Two gear motors lie end to end across a small drive unit, and this piece joins them into one axle that can swing. Measure from its middle, along the axle.

Each motor is 42 mm in diameter and runs from 145 mm in to 28 mm, where its 3 mm leads come out. Its brake, 34 mm across, goes on from there to 2 mm. At each end a bearing housing plugs in from 145 to 159 mm with a spigot 45.7 mm across. Four M4 screws hold it at 152 mm, at 45 degrees to the level. A torque arm of 5 mm plate is welded round the middle. Motor leads with plugs leave rearward at 17 mm each side, through grommets for a 16 mm hole.

The frame's underside is 28 mm above the axis. Each motor may put in 8 N m when its wheel hits a sill. The motors need cooling air. Hands may reach it during service. 80 a year.

A stock aluminium tube, 50 x 2 mm and sawn to 318 mm, does the job with no turning. Its 46 mm bore takes the spigots with 0.3 mm to spare and leaves 2 mm of air round the motors. Outside it clears the frame by 3 mm. 6063-T6 welds to the arm.

Strength is no issue: 8,000 / (2 x 1,810 x 2) = 1.1 MPa of shear in the plain tube. That leaves room for holes. Twelve 16 mm vents, in pairs front and rear at 45, 70 and 95 mm each side of the middle, let air cross the motor cans. Two more 16 mm holes at 17 mm face rearward for the leads.

The eight screw holes are 4.3 mm, a close fit on M4, since these screws carry the motors' torque. One jig drills everything, so both ends line up. The vents' mouths are chamfered 0.4 mm for the hands.

The part in CadQuery (millimetres):

```python
"""Axle tube. Along z; the motors' leads leave toward +x, and air passes across their cans."""

import cadquery as cq

CLOSE_M4 = 4.3
BREAK = 0.4  # chamfer on cut edges that a hand meets
GEARBOX_Y = 145  # each gearbox's face, inside the axle
GROMMET_HOLE = 16
AXLE_D, AXLE_WALL, AXLE_L = 50, 2, 318  # the tube that holds both gear motors
LEADS_Y, VENTS_Y = 17, (45, 70, 95)  # its holes, from the middle
SPIGOT_L = AXLE_L / 2 - GEARBOX_Y
SPIGOT_SCREWS = (45, 135)  # between the motor's screws; each angle drills both walls
SIDES = (-1, 1)

vents = (
    cq.Workplane("ZY", origin=(AXLE_D, 0, 0))
    .pushPoints([(s * y, 0) for s in SIDES for y in VENTS_Y])
    .circle(GROMMET_HOLE / 2)
    .extrude(2 * AXLE_D)
)
leads = (
    cq.Workplane("YZ")
    .pushPoints([(0, s * LEADS_Y) for s in SIDES])
    .circle(GROMMET_HOLE / 2)
    .extrude(AXLE_D)
)
screws = (
    cq.Workplane("YZ", origin=(-AXLE_D, 0, 0))
    .pushPoints([(0, s * (AXLE_L - SPIGOT_L) / 2) for s in SIDES])
    .circle(CLOSE_M4 / 2)
    .extrude(2 * AXLE_D)
)

tube = (
    cq.Workplane("XY")
    .cylinder(AXLE_L, AXLE_D / 2)
    .cut(vents)
    .edges("%BSPLINE")
    .chamfer(BREAK)  # the vents' mouths
    .faces(">Z")
    .workplane(origin=(0, 0, 0))
    .hole(AXLE_D - 2 * AXLE_WALL)
    .cut(leads)
)
for angle in SPIGOT_SCREWS:
    tube = tube.cut(screws.rotate((0, 0, 0), (0, 0, 1), angle))

result = tube
```
